The last segment of a mechanical finger turns on a tongue 8.6 mm thick, whose end has a 6.5 mm radius and a 3.2 mm running hole for a 3 mm pin. From that pin's axis, with x toward the fingertip and y toward the palm, a steel link curls the segment through a 3 mm stud at (−7.3, −3.3) on one side only; the stud enters the segment by 3.9 mm and must not touch the tongue. It grips with up to about 15 N at x = 20, where a rubber strip 11 mm wide is glued along the palm side and round the end on a 6 mm radius; neighbouring fingers follow at a pitch of 22 mm, and four fingers on each of 20 hands make 80 a year.

Small, forked and lightly loaded, this piece suits powder-printed PA12. A print isn't accurate enough to hold pins, so the 3 mm holes are printed at 2.95 mm and drilled in a jig.

The segment is 17 mm wide, which leaves 5 mm to the next finger for link and stud head. A 9.2 mm slot gives the tongue 0.3 mm on each side and leaves two cheeks of 3.9 mm, just the stud's depth. The slot ends at x = 7.2, 0.7 mm beyond the tongue.

The grip asks about 15 × 20/7.6 = 40 N of the link. The stud sits in one cheek and is pulled about 1 mm outside it, so the mean pressure of 40/(3 × 3.9) = 3.4 MPa rises to some 19 at its mouth; PA12 stands about 45. A lobe behind the pivot carries the stud.

From x = 16 the sides taper, down to 12 mm at the very end, so the rubber strip still lies fully on nylon.

CAD program (FreeCAD, mm):

```python
"""Finger tip."""

import math
import FreeCAD as App
import Part
from FreeCAD import Vector

DIGIT_WIDTH = 17
FORK = 9.2
DIGIT_PIN = 3
DRILL_STOCK = 0.05  # the nylon's holes are drawn as printed, and then drilled to those sizes
TIP_R = (7.5, 6)
FINGER_LENGTHS = (46, 30, 20)
TIP_LINK = ((5.5, 119), (8, -156))  # (radius, angle) of its pin on the first and on the last segment
Z = Vector(0, 0, 1)


def polar(r, angle, centre=(0, 0)):
    return centre[0] + r * math.cos(math.radians(angle)), centre[1] + r * math.sin(math.radians(angle))


def bore(d, at, way, length):
    return Part.makeCylinder(d / 2, length, Vector(*at), way)


def belt(a, b):
    """The outline of a belt laid anticlockwise round two discs (x, y, radius)."""
    heading = math.degrees(math.atan2(b[1] - a[1], b[0] - a[0]))
    spread = math.degrees(math.acos((a[2] - b[2]) / math.hypot(b[0] - a[0], b[1] - a[1])))
    a1, a2, a3 = [Vector(*polar(a[2], heading + t, a), 0) for t in (spread, 180, -spread)]
    b1, b2, b3 = [Vector(*polar(b[2], heading + t, b), 0) for t in (-spread, 0, spread)]
    edges = [
        Part.Arc(a1, a2, a3).toShape(),
        Part.LineSegment(a3, b1).toShape(),
        Part.Arc(b1, b2, b3).toShape(),
        Part.LineSegment(b3, a1).toShape(),
    ]
    return Part.Face(Part.Wire(edges))


def across(face, width):
    return face.translated(Vector(0, 0, -width / 2)).extrude(Vector(0, 0, width))


def make_finger_tip():
    tip = across(belt((0, 0, TIP_R[0]), (FINGER_LENGTHS[2], 0, TIP_R[1])), DIGIT_WIDTH)
    link = across(belt((0, 0, 6), (*polar(*TIP_LINK[1]), 3.6)), DIGIT_WIDTH)
    tip = tip.fuse(link).removeSplitter()
    tip = tip.cut(Part.makeBox(23.2, 32, FORK, Vector(-16, -16, -FORK / 2)))
    for s in (-1, 1):
        points = [(16, s * DIGIT_WIDTH / 2), (28, s * (DIGIT_WIDTH / 2 - 3)), (28, s * DIGIT_WIDTH), (16, s * DIGIT_WIDTH)]
        outline = Part.makePolygon([Vector(x, -10, z) for x, z in points + points[:1]])
        tip = tip.cut(Part.Face(outline).extrude(Vector(0, 20, 0)))
    # A tip link's stud has its hole in the lower cheek only.
    for x, y, through in ((0, 0, True), (*polar(*TIP_LINK[1]), False)):
        tip = tip.cut(bore(DIGIT_PIN - DRILL_STOCK, (x, y, -DIGIT_WIDTH), Z, DIGIT_WIDTH * (1 + through)))
    return tip.removeSplitter()


result = make_finger_tip()
Part.show(result)
```
